At 27,000 rpm this is the fastest gear in a hobby servo. It also has to keep the rotor from moving along its axis. Heights in mm from the outer face of the motor's front bearing.
- Shaft: hardened, Ø1.495, ending at 4.5. The last 2.2 mm has a flat 0.5 from the axis.
- The bearing's inner ring, at height 0, is the stop that holds the rotor when it is pulled inward.
- The motor's nose surrounds the shaft up to 0.8, with a Ø3.1 hole; from there to 4.7 the hole is Ø4.3.
- It drives an aluminium wheel: 50 teeth, module 0.3, 20°, profile shift -0.4, 9 mm centres, face from 2.85 to 3.85. Backlash 0.05, half from each gear.
- Torque 9.1 mN m; a press fit might split so small a gear.
- Quantity 20,000 a year.

The centres leave ten teeth. They are shifted out by 0.4, which keeps them from being undercut and leaves metal around the bore: 2.49 mm across the roots against 1.515 inside, or 0.49 mm a side.

I don't press it on. The bore is D-shaped to match the shaft's flat, with 0.02 mm for adhesive, so the flat drives and the bond only holds. Nothing stretches the thin ring.

A 2.4 mm hub reaches 2 mm down through the motor's nose, 0.35 mm clear all round, and rests on the bearing's inner ring. That is the axial stop. Inside the hub the bore is a round 1.55 mm and ends just past the shoulder of the flat, so the hub and not the shoulder decides the height.

Free-cutting brass C360 turns, broaches and hobs cleanly at this size, and runs well against aluminium. The teeth are 2.5 mm long, covering the wheel's 1 mm face with room for error.

The part in FreeCAD (millimetres):

```python
"""Motor pinion. Its D-shaped bore slides on to the shaft's flat until the hub meets the front bearing's inner ring, and is bonded;
z = 0 is the lower end of the teeth."""

import FreeCAD as App
import Part
from FreeCAD import Vector
from math import acos, cos, pi, radians, sin, tan

MESH_1 = (0.3, 10, 50, 0.4, 0.025, 0.025)
SLIP, BOND = 0.005, 0.02                        # play on the diameter of a bearing's sliding seat and of a bonded seat
LEAD_IN, EDGE = 0.3, 0.15                       # length of a lead-in and of a broken edge
FLARE = LEAD_IN * tan(radians(30))
MOTOR_PINION_Z, MOTOR_PINION_L = 24.0, 2.5
MOTOR_FACE = 21.8
CAN_FRONT = 1.8
MOTOR_BEARING = (1.5, 4.0, 2.0)
MOTOR_SHAFT_D = MOTOR_BEARING[0] - SLIP
SHAFT_FLAT = 0.5
SHAFT_FLAT_L = MOTOR_PINION_L - LEAD_IN
PINION_HUB_D, PINION_HUB_BORE = 2.4, 1.55
PINION_HUB_L = MOTOR_PINION_Z - (MOTOR_FACE - CAN_FRONT + MOTOR_BEARING[2])
PINION_HUB_DEPTH = PINION_HUB_L + MOTOR_PINION_L - SHAFT_FLAT_L + EDGE        # the round bore ends past the flat's shoulder


def polar(r, angle):
    return Vector(r * cos(angle), r * sin(angle), 0)


def tip_d(module, teeth, shift):
    return module * (teeth + 2 + 2 * shift)


def pinion_of(mesh):
    """Module, teeth, shift and the pinion's share of the backlash."""
    module, teeth, _, shift, thinning, _ = mesh
    return module, teeth, shift, thinning


def spline(points):
    curve = Part.BSplineCurve()
    curve.interpolate(points)
    return curve.toShape()


def toothed(module, teeth, shift, thinning, pressure=20):
    """Outline of involute teeth, one of them centred on +x; each tooth is thinned."""
    alpha = radians(pressure)
    base_r = module * teeth / 2 * cos(alpha)
    root_r = module * (teeth - 2.5 + 2 * shift) / 2
    tip_r = tip_d(module, teeth, shift) / 2
    start_r = max(base_r, root_r)

    def half_angle(r):
        roll = acos(base_r / r)
        return (pi / 2 + 2 * shift * tan(alpha)) / teeth + tan(alpha) - alpha - tan(roll) + roll

    flank = [(r, half_angle(r)) for r in (start_r + (tip_r - start_r) * f for f in (0, 0.15, 0.4, 0.7, 1))]
    if root_r < base_r - 0.01:
        flank = [(root_r, flank[0][1])] + flank

    def side(k, way):
        less = thinning / (module * teeth)
        return [polar(r, k * pitch + way * (h - less)) for r, h in flank]

    pitch, edges = 2 * pi / teeth, []
    for k in range(teeth):
        rising, falling = side(k, -1), side(k, 1)[::-1]
        edges += [spline(rising), Part.Arc(rising[-1], polar(tip_r, k * pitch), falling[0]).toShape(),
                  spline(falling), Part.Arc(falling[-1], polar(flank[0][0], (k + 0.5) * pitch), side(k + 1, -1)[0]).toShape()]
    return Part.Face(Part.Wire(edges))


def seat(d, mouth, floor):
    """A round seat between two heights, with a lead-in at its mouth."""
    lead_in = Part.makeCone(d / 2 + FLARE, d / 2, LEAD_IN, Vector(0, 0, mouth))
    return lead_in.fuse(Part.makeCylinder(d / 2, floor - mouth - LEAD_IN, Vector(0, 0, mouth + LEAD_IN)))


def drill_point(d):
    return d / 2 / tan(radians(59))


bore_end = PINION_HUB_DEPTH - PINION_HUB_L
gear = toothed(*pinion_of(MESH_1)).extrude(Vector(0, 0, MOTOR_PINION_L))
gear = gear.fuse(Part.makeCylinder(PINION_HUB_D / 2, PINION_HUB_L, Vector(0, 0, -PINION_HUB_L))).removeSplitter()

d_bore = Part.makeCylinder((MOTOR_SHAFT_D + BOND) / 2, MOTOR_PINION_L)
d_bore = d_bore.cut(Part.makeBox(1, 2, MOTOR_PINION_L, Vector(SHAFT_FLAT + BOND / 2, -1, 0)))
gear = gear.cut(d_bore)

hub_bore = seat(PINION_HUB_BORE, -PINION_HUB_L, bore_end)
hub_bore = hub_bore.fuse(Part.makeCone(PINION_HUB_BORE / 2, 0, drill_point(PINION_HUB_BORE), Vector(0, 0, bore_end)))
gear = gear.cut(hub_bore)

result = gear.removeSplitter()
Part.show(result)
```
